- Floor of a benchtop water purifier's cabinet; it carries everything else. 2,000 a year.
- Datum: underside of the floor, mid-width (x) and front edge (y).
- Fixed panels stand on it for good, 1 mm steel, from 2 mm above the datum. Outer faces: left x = -124, rear y = 203, front y = 1.
- A lift-out right panel stands on the floor, outer face at x = 123. Its folded lips start 12.6 mm up and must pass over the base's edge.
- Four rubber feet, 16 mm across, with M4 studs 8 mm long.
- A pressure regulator stands on the floor, with two pilot holes for 2.9 mm screws at x = -30, y = 30 and 50.
- Filled unit: 70 N, centred near mid-depth. A hand may press down with 20 N, 146 mm in front of the front edge.
- Splashed with water, wiped with 70% ethanol.

The base must locate four panels and keep the cabinet from tipping. I fold it from 1 mm steel as a shallow tray, 250 x 204 mm, and powder-coat it after welding. Its rim's inner faces lie where the fixed panels' outer faces must be, and 1 mm outside the right panel. The rim is 12 mm high: that gives the fixed panels 10 mm of overlap for spot welds and stays 0.6 mm under the right panel's lips.

The feet sit close to the corners, at x = ±114 and y = 11 and 193. With the front pair at y = 11, the leaning hand tips with 20 x 157 = 3.1 N m, against 70 x 91 = 6.4 N m from the weight. Thin sheet holds no useful thread, so the 5.4 mm holes take press-in M4 nuts. Two 3.4 mm holes pass the regulator's screws from below.

All bends share a 1 mm inner radius, and the corners keep a 0.5 mm gap so that the legs fold without touching.

The model, in CadQuery:

```python
"""Base. z = 0 is the bench under the 8 mm feet, so the brief's datum, the floor's underside, lies at z = 8."""

import math

import cadquery as cq

X, Y, Z = cq.Vector(1, 0, 0), cq.Vector(0, 1, 0), cq.Vector(0, 0, 1)
SIDES = (-1, 1)
CLEAR_M3 = 3.4
CLINCH_M4 = 5.4
WIDTH = 250
DEPTH = 204
FOOT_H = 8
SHEET = 1
BEND = 2
CORNER_GAP = 0.5
BASE_H = 12
FLOOR = FOOT_H + SHEET
FEET = [(114 * s, DEPTH / 2 + 91 * t) for s in SIDES for t in SIDES]
REGULATOR = cq.Vector(-30, 40, FLOOR)
REGULATOR_SCREWS = 20
REGULATOR_HOLES = [(REGULATOR.x, REGULATOR.y + s * REGULATOR_SCREWS / 2) for s in SIDES]


def flange(middle, out, up, length, height, wing=0, t=SHEET):
    """A bend of inner radius t and its leg, on a sheet's outer edge; wings lengthen the leg to close a corner."""
    section = cq.Plane(middle, out, out.cross(up))
    c = math.sqrt(0.5)
    bend = (
        cq.Workplane(section)
        .moveTo(0, 0)
        .threePointArc((2 * t * c, 2 * t * (1 - c)), (2 * t, 2 * t))
        .lineTo(t, 2 * t)
        .threePointArc((t * c, t * (2 - c)), (0, t))
        .close()
        .extrude(length / 2, both=True)
    )
    leg = (
        cq.Workplane(section)
        .moveTo(t, 2 * t)
        .rect(t, height - 2 * t, centered=False)
        .extrude(length / 2 + wing, both=True)
    )
    return bend.union(leg)


def tray(length, width, height):
    part = cq.Workplane("XY").box(
        length - 2 * BEND, width - 2 * BEND, SHEET, centered=(True, True, False)
    )
    for s in SIDES:
        part = part.union(
            flange((s * (length / 2 - BEND), 0, 0), X * s, Z, width - 2 * BEND, height, BEND)
        ).union(
            flange((0, s * (width / 2 - BEND), 0), Y * s, Z, length - 2 * BEND, height, SHEET - CORNER_GAP)
        )
    return part


base = (
    tray(WIDTH, DEPTH, BASE_H)
    .translate((0, DEPTH / 2, FOOT_H))
    .copyWorkplane(cq.Workplane("XY"))
    .pushPoints(FEET)
    .circle(CLINCH_M4 / 2)
    .cutThruAll()
    .copyWorkplane(cq.Workplane("XY"))
    .pushPoints(REGULATOR_HOLES)
    .circle(CLEAR_M3 / 2)
    .cutThruAll()
)

result = base
```
